A vacuum furnace on a 17.5 mm thick mounting flange needs one extra opening, so that a feedthrough can be added later from the air side.

- The port passes through a plain 16 mm hole in the mounting flange. On the vacuum side the hole is ringed by a weld lip 1 mm thick.
- Its air end takes a standard CF16 flange: knife tip 18.3 mm and recess 21.4 mm across, six M4 screws on a 27 mm circle, copper gasket 21.25 × 16 × 2 mm. The screws enter from the air side and reach 6.3 mm past the joint face.
- Feedthroughs up to 14 mm across must pass.
- A 6.35 mm water pipe runs parallel to the port, 22 mm from axis to axis.
- Vacuum 1e-10 mbar, bake 250 °C.
- 60 a year.

The port needs a leak-tight weld at one end and a knife edge at the other. I turn tube and flange in one from 316L, which saves a vacuum weld between them. The knife edge is then milled and the six M4 holes are tapped through.

The flange is 34 mm across and 7.5 mm thick, so 6.3 mm of screw stays within it. Its 17 mm radius leaves 1.8 mm to the water pipe. The tube is 15.95 mm outside for the 16 mm hole and 14.5 mm inside, so a 14 mm feedthrough passes. Its 0.73 mm wall is close to the 1 mm lip, so both heat alike in the weld.

A collar 20 mm across and 2 mm long stops against the back of the mounting flange and sets the depth. The whole port is 40 mm long, so its plain end stands 13 mm inside the vacuum face.

CAD program (FreeCAD, mm):

```python
"""Spare port."""

from math import cos, pi, radians, sin, tan

import FreeCAD as App
import Part
from FreeCAD import Vector

CF16 = (21.4, 18.3)
CF_TIP, CF_FLOOR, CF_FLANK, CF_STEEP = 0.65, 1.2, 20, 30
CF_ROOT_R = 0.4  # left by the ball mill, as the lathe has no tool that undercuts a face
FLANGE_T = 17.5
EDGE = 0.5
PLAY, BREAK = 0.05, 0.3
PORT_D, PORT_AT = 16, 13
PORT_NECK = PORT_AT + FLANGE_T
SPARE_BORE = 14.5
MINI_D = 34
MINI_T = 7.5
MINI_CIRCLE = 27
MINI_BOLTS = 6
MINI_SCREW = 4
MINI_COLLAR_D = 20
MINI_COLLAR_L = 2
SPARE_L = PORT_NECK + MINI_COLLAR_L + MINI_T


def knife_edge(wall, tip):
    """A ConFlat recess under z = 0 as (r, z), from its floor out to the face."""
    root = CF_TIP + (wall - tip) / 2 * tan(radians(CF_FLANK))
    floor = tip / 2 - (CF_FLOOR - CF_TIP) * tan(radians(CF_STEEP))
    return [(floor, -CF_FLOOR), (tip / 2, -CF_TIP), (wall / 2, -root), (wall / 2, 0)]


def make_conflat(d, thickness, face):
    disc = Part.makeCylinder(d / 2, thickness, Vector(0, 0, -thickness))
    disc = disc.makeChamfer(EDGE, [e for e in disc.Edges if isinstance(e.Curve, Part.Circle)])

    floor, tip, root, rim = [Vector(r, 0, z) for r, z in knife_edge(*face)]
    # the root's arc touches the flank and the wall
    flank = radians(CF_FLANK)
    centre = root + Vector(-CF_ROOT_R, 0, CF_ROOT_R * (tan(flank) + 1 / cos(flank)))
    middle = (flank - pi / 2) / 2 - flank
    on_flank = centre + Vector(-sin(flank), 0, -cos(flank)) * CF_ROOT_R
    on_arc = centre + Vector(cos(middle), 0, sin(middle)) * CF_ROOT_R
    on_wall = centre + Vector(CF_ROOT_R, 0, 0)

    inner = Part.makePolygon([on_wall, rim, Vector(0, 0, 0), Vector(0, 0, -CF_FLOOR), floor, tip, on_flank])
    arc = Part.Arc(on_flank, on_arc, on_wall).toShape()
    recess = Part.Face(Part.Wire(inner.Edges + [arc]))
    return disc.cut(recess.revolve(Vector(0, 0, 0), Vector(0, 0, 1), 360))


port = make_conflat(MINI_D, MINI_T, CF16)
collar = Part.makeCylinder(MINI_COLLAR_D / 2, MINI_COLLAR_L, Vector(0, 0, -MINI_T - MINI_COLLAR_L))
tube = Part.makeCylinder((PORT_D - PLAY) / 2, SPARE_L - MINI_T, Vector(0, 0, -SPARE_L))
port = port.multiFuse([collar, tube]).removeSplitter()
port = port.makeChamfer(BREAK, [min(port.Edges, key=lambda e: e.CenterOfMass.z)])

holes = [Part.makeCylinder(SPARE_BORE / 2, SPARE_L + 2, Vector(0, 0, -SPARE_L - 1))]
for i in range(MINI_BOLTS):
    angle = 2 * pi * i / MINI_BOLTS
    at = Vector(MINI_CIRCLE / 2 * cos(angle), MINI_CIRCLE / 2 * sin(angle), -MINI_T - 1)
    holes.append(Part.makeCylinder(MINI_SCREW / 2, MINI_T + 2, at))
port = port.cut(holes)

result = port
Part.show(result)
```
